The main motor of a wafer polisher stands on a sliding base, and two screws push the base back to tension the drive belts. This part is the fixed nut for one of the screws.

- Floor: a 12.7 mm plate of mild steel S235 in a welded frame, which is painted afterwards.
- Motor base: 12.7 mm thick, flat on the floor. From its middle place it slides 50 mm each way, and must not be blocked.
- Screw: M12 × 120, threaded to its head, which is 18 mm across. It lies level, is turned from the front, and its tip presses on the base's edge.
- Force: the belts pull with 26.5 / 0.0625 = 424 N in work. Allow twice that for their tension, 850 N, on a single screw.
- Two per machine, 80 a year.

All that is needed is a thread at the right height, fixed firmly to the floor. I saw 40 mm from 25.4 mm square bar, tap it through and weld it down. Mild steel S235 matches the floor plate and is painted with the frame, with a plug in the thread to keep the paint out.

The height of the thread is the one size that matters. The screw's head has a radius of 9 mm, so an axis 10 mm up leaves it 1 mm clear of the floor. Any higher, and the base's edge, which is only 12.7 mm high, would meet less of the tip; at 10 mm it covers 8.7 mm of the tip's 12 mm.

The bar's width gives 25.4 mm of thread, about twice the screw's diameter, which is ample for 850 N. The length leaves 14 mm of steel on each side of the hole. Set 50 mm in front of the base's middle place, the block leaves the whole slide free, provided that it is welded only along its two ends. The base comes right up to its back, where a bead would stop it short, and a bead in front would catch the screw's head. Two welds of 3 mm throat have 2 × 3 × 25.4 = 152 mm², so 850 N shears them with 6 N/mm². It acts 10 mm above them, and this tipping adds 850 × 10 / (2 × 3 × 25.4² / 6) = 13 N/mm² at their front and back. Together that is about 14 N/mm², which is little for S235.

The part in build123d (millimetres):

```python
"""Jack block."""

from build123d import *

JACK_BLOCK = 25.4
JACK_BLOCK_L = 40
JACK_Z = 10


def circles(plane, points, d):
    with BuildSketch(plane) as sketch:
        with Locations(*points):
            Circle(d / 2)
    return sketch.sketch


def window(plane, u0, u1, v0, v1, radius=0):
    with BuildSketch(plane) as sketch:
        with Locations(((u0 + u1) / 2, (v0 + v1) / 2)):
            Rectangle(u1 - u0, v1 - v0)
        if radius:
            fillet(sketch.vertices(), radius)
    return sketch.sketch


CUT = Mode.SUBTRACT

with BuildPart() as block:
    extrude(window(Plane.XZ, -JACK_BLOCK_L / 2, JACK_BLOCK_L / 2, 0, JACK_BLOCK), JACK_BLOCK)
    extrude(circles(Plane.XZ, [(0, JACK_Z)], 12), JACK_BLOCK, mode=CUT)

result = block.part
```
